Inside a pool chlorinator, nine titanium plates must stand in line and take most of the stream. Design the piece that holds them. Datum: underside of the chamber's lid, over the middle of the plates; x with the flow, depths downward.

The plates are 0.91 mm thick and 46 mm high, at 3.5 mm pitch, up to 70 mm long, with upper edges 6.7 mm deep. They go in from below. A separate floor then closes the underside, 53 mm deep, hooked on by four loops at x ±31, with their inner faces at y ±26.6. Each loop has a 5 mm wide window whose upper edge is 44.7 mm deep.

Two 14 mm wide tabs rise from the plates to 2.5 mm depth: one at x 20, across all nine, one at x -20, from y 0 to 13. Studs hold them to the lid, at x 20, y 0 and at x -20, y 7.5, each through a boss of the lid, 11.5 mm across, that reaches down to the tab. Tabs and stud heads (10 mm) must be kept from the water for good.

Upstream, at x -50 and 1.95 mm deep, hangs a flow paddle, 22 mm wide on a 3 mm axle. Two blades on the lid, 3 mm thick, stand across the flow at x -23 and reach outward from y ±26.8. Salt water, chlorine, 45 °C; 20,000 a year.

Most of the water should go between the plates, so the carrier is a duct, 75.4 x 53 mm, with walls of about 2.3 mm. Its windows narrow to 29.4 mm, just over the stack's 28.9 mm. It carries no pressure, so moulded ABS will do, and epoxy bonds to it.

Ridges under the roof form a 1.15 mm groove for each plate. They are 2 mm high, which also covers the plates' edges against stray current, and their sloping flanks lead the plates in. A comb across the outflow holds the plates upright until the floor is on.

The tabs lie in two pockets on the roof, which are filled with epoxy over tab and stud head. Once set, this also ties the carrier to the lid. Over the roof a 4.4 mm channel stays open, so gas under the lid is washed away.

Two arms reach upstream with open saddles, into which the paddle is laid before the lid goes on. Four barbs, 0.8 mm proud, take the floor's loops.

CAD program (CadQuery, mm):

```python
"""Carrier. z points up, and the brief's datum, the lid's underside, lies at z = -52."""

import math
import cadquery as cq


def tan(angle):
    return math.tan(math.radians(angle))


DRAFT, PIN_DRAFT = 1, 0.6
PLAY = 0.3  # between mouldings
SHUT_OFF = 3  # a window's edges lean so much where the mould's halves shut on each other in it
LID_Z = -52
PLATES = 9
PLATE_PITCH = 3.5
PLATE_L = 70
PLATE_H = 46
PLATE_YS = [(k - PLATES // 2) * PLATE_PITCH for k in range(PLATES)]
OUTER_Y = PLATE_YS[-1]
CARRIER_L, CARRIER_W, CARRIER_Z, CARRIER_T = 75.4, 53, -105, 2.5
PLATE_Z = CARRIER_Z + PLAY + PLATE_H  # the plates' upper edge
ROOF_Z, TAB_Z = PLATE_Z + PLAY, LID_Z - CARRIER_T
ROOF_T, END_T, GATEWAY_W = 2, 2.4, 29.4  # the carrier is a duct, whose windows narrow to the stack's width
COVE_R = 1.2  # where the roof meets the walls
SLOT_W, RIDGE_H, RIDGE_ANGLE = 1.15, 2, 70  # the ridges' flanks lead a plate in from 0.8 aside
LINTEL_Z = ROOF_Z - RIDGE_H  # top of the inflow's window
COMB_X, COMB_H, COMB_LEAD = 32, 3, 1.2  # a comb across the outflow holds the plates upright until the floor is on
TAB_X = 20
TAB_W = 14
TAB_L = 13
STUD_Y = 7.5
POCKET_PLAY, POCKET_T = 1.3, 1.6  # each tab lies, with its stud's head, potted in a pocket of the roof
POCKETS = {"outer": (TAB_X, -OUTER_Y, OUTER_Y), "middle": (-TAB_X, 0, TAB_L)}  # x, and the tab's ends in y
GAS_PROBE_X = 50  # the lid's third stud, which senses gas, stands clear of the carrier, downstream
STUDS = [(TAB_X, 0), (-TAB_X, STUD_Y), (GAS_PROBE_X, 0)]
BOSS_D = 11.5
LATCH_X = 31
BARB_W = 4.4
BARB = 0.8
BARB_Z = -97
SPRING_WIRE = 0.3
SPRING_R = 1.8
PIVOT_X = -50
PIVOT_D = 3
PIVOT_Z = LID_Z - SPRING_R - SPRING_WIRE / 2
BLADE_W = 22
ARM_T = 3


def level(z):
    return cq.Workplane("XY", origin=(0, 0, z))


def frustum(start, end, width, z, height, taper):
    """A block between two places along x, whose sides lean inward by the taper on the way from z."""
    length, lean = end - start, abs(height) * tan(taper)
    return (
        cq.Workplane("XY", origin=((start + end) / 2, 0, z))
        .rect(length, width)
        .workplane(offset=height)
        .rect(length - 2 * lean, width - 2 * lean)
        .loft()
    )


def rounded(length, width, radius):
    return cq.Sketch().rect(length, width).vertices().fillet(radius)


def ridges(start, end):
    """The ridges that form a groove for each plate, between two places along x; they hang from the roof."""
    root = (PLATE_PITCH - SLOT_W) / 2
    crest = root - RIDGE_H / tan(RIDGE_ANGLE)
    profile = cq.Workplane("YZ", origin=(start, 0, ROOF_Z))
    for k in range(PLATES + 1):
        y = (k - PLATES / 2) * PLATE_PITCH
        profile = profile.polyline(
            [(y - root, 0), (y - crest, -RIDGE_H), (y + crest, -RIDGE_H), (y + root, 0)]
        ).close()
    return profile.extrude(end - start)


def comb():
    """The bar across the outflow: its teeth reach between the plates, and are pointed toward the way these come in."""
    tooth, back = (PLATE_PITCH - SLOT_W) / 2, PLATE_L / 2 + PLAY
    outline = [(tooth, 0), (tooth - 0.05, COMB_H), (0.05 - tooth, COMB_H), (-tooth, 0), (-0.4, -COMB_LEAD), (0.4, -COMB_LEAD)]
    teeth = cq.Workplane("YZ", origin=(COMB_X, 0, BARB_Z))
    for k in range(PLATES - 1):
        middle = (k - (PLATES - 2) / 2) * PLATE_PITCH
        teeth = teeth.polyline([(middle + y, z) for y, z in outline]).close()
    teeth = teeth.extrude(back - COMB_X)
    end = CARRIER_L / 2
    bar = (
        cq.Workplane("XZ", origin=(0, 0, BARB_Z))
        .polyline([(back, 0), (back + 0.8, -COMB_LEAD), (end - 0.1, -COMB_LEAD), (end, 0), (end - 0.1, COMB_H), (back, COMB_H)])
        .close()
        .extrude(GATEWAY_W / 2 + 1, both=True)
    )
    return bar.union(teeth)


def outflow():
    """The room over the comb, through the end wall and the roof."""
    return frustum(COMB_X - 0.1, COMB_X + 9.9, GATEWAY_W, BARB_Z, LID_Z - BARB_Z, -SHUT_OFF)


def inflow():
    """The room under the lintel, through the end wall and on under the paddle's arms."""
    return frustum(PIVOT_X - 2 * PIVOT_D, 0, GATEWAY_W, LINTEL_Z, CARRIER_Z - LINTEL_Z, -SHUT_OFF)


def pocket(pole, wall=0):
    """The outline of a tab's pocket in the roof, with that wall round it."""
    x, start, end = POCKETS[pole]
    margin = 2 * (POCKET_PLAY + wall)
    return cq.Workplane("XY", origin=(x, (start + end) / 2, ROOF_Z)).placeSketch(
        rounded(TAB_W + margin, end - start + margin, 1 + wall)
    )


def saddle_arms():
    tip = PIVOT_X - PIVOT_D - 0.5
    length = 1 - CARRIER_L / 2 - tip
    y = (BLADE_W + 2 * PLAY + ARM_T) / 2
    return (
        level(LINTEL_Z)
        .pushPoints([(tip + length / 2, -y), (tip + length / 2, y)])
        .rect(length, ARM_T)
        .extrude(LID_Z - LINTEL_Z, taper=PIN_DRAFT)
    )


half, inside = CARRIER_W / 2, CARRIER_W - 2 * CARRIER_T + 0.4
duct = (
    level(CARRIER_Z)
    .placeSketch(rounded(CARRIER_L - 2 * END_T, inside, 2))
    .extrude(ROOF_Z - CARRIER_Z, taper=PIN_DRAFT)
    .faces(">Z")
    .edges()
    .fillet(COVE_R)
)
lintel_play = (  # the plates' play at the lintel
    level(ROOF_Z - 2 * RIDGE_H)
    .box(PLATE_L + 2 * PLAY, GATEWAY_W, 2 * RIDGE_H, centered=(True, True, False))
    .edges("|Y")
    .fillet(COVE_R)
)
duct = duct.union(lintel_play)

# Walls stand a little closer at the roof, for draft.
part = (
    level(BARB_Z)
    .rect(CARRIER_L, CARRIER_W)
    .extrude(LID_Z - BARB_Z, taper=PIN_DRAFT)
    .union(frustum(-CARRIER_L / 2, CARRIER_L / 2, CARRIER_W, BARB_Z, CARRIER_Z - BARB_Z, PIN_DRAFT))
    .cut(duct)
    .cut(inflow())
    .cut(frustum(0, CARRIER_L, GATEWAY_W, BARB_Z, CARRIER_Z - BARB_Z, -PIN_DRAFT))
)

# Water in a channel over the roof washes away the gas under the lid.
channel_h, brim = LID_Z - ROOF_Z - ROOF_T, (inside - 1) / 2
floor = brim - channel_h * tan(DRAFT)
channel = (
    cq.Workplane("YZ", origin=(0, 0, ROOF_Z + ROOF_T))
    .polyline([(-floor, 0), (floor, 0), (brim, channel_h), (-brim, channel_h)])
    .close()
    .extrude(CARRIER_L, both=True)
    .edges("|X and <Z")
    .fillet(COVE_R)
)
part = part.cut(channel)

# The inflow's lintel closes the grooves, and stops the plates.
part = part.union(ridges(-PLATE_L / 2 - 1, COMB_X - (LINTEL_Z - BARB_Z) * tan(SHUT_OFF)))
for pole in POCKETS:
    part = (
        part.union(pocket(pole, POCKET_T).extrude(LID_Z - ROOF_Z, taper=DRAFT))
        .cut(pocket(pole).extrude(TAB_Z - ROOF_Z, taper=DRAFT))
        .cut(pocket(pole).extrude(-RIDGE_H))
    )
part = part.cut(outflow()).union(comb())
part = part.cut(level(LID_Z).pushPoints(STUDS[:2]).circle(BOSS_D / 2 + PLAY / 2).extrude(-CARRIER_T))

# Two arms with open saddles for the paddle.
saddle_r = PIVOT_D / 2 + 0.2
saddle = (
    cq.Workplane("XZ", origin=(PIVOT_X, 0, PIVOT_Z))
    .moveTo(-saddle_r, PIVOT_D)
    .lineTo(-saddle_r, 0)
    .threePointArc((0, -saddle_r), (saddle_r, 0))
    .lineTo(saddle_r, PIVOT_D)
    .close()
    .extrude(half, both=True)
)
part = part.union(saddle_arms()).cut(saddle)

for way in (-1, 1):
    for x in (-LATCH_X, LATCH_X):
        barb = (
            cq.Workplane("YZ", origin=(x, 0, 0))
            .polyline([(way * (half - 1), BARB_Z), (way * (half + BARB), BARB_Z), (way * (half + BARB - 0.02), BARB_Z - 0.6),
                       (way * (half - 0.1), BARB_Z - 3.5), (way * (half - 1), BARB_Z - 3.5)])
            .close()
            .extrude(BARB_W / 2, both=True)
        )
        part = part.union(barb)

result = part
```
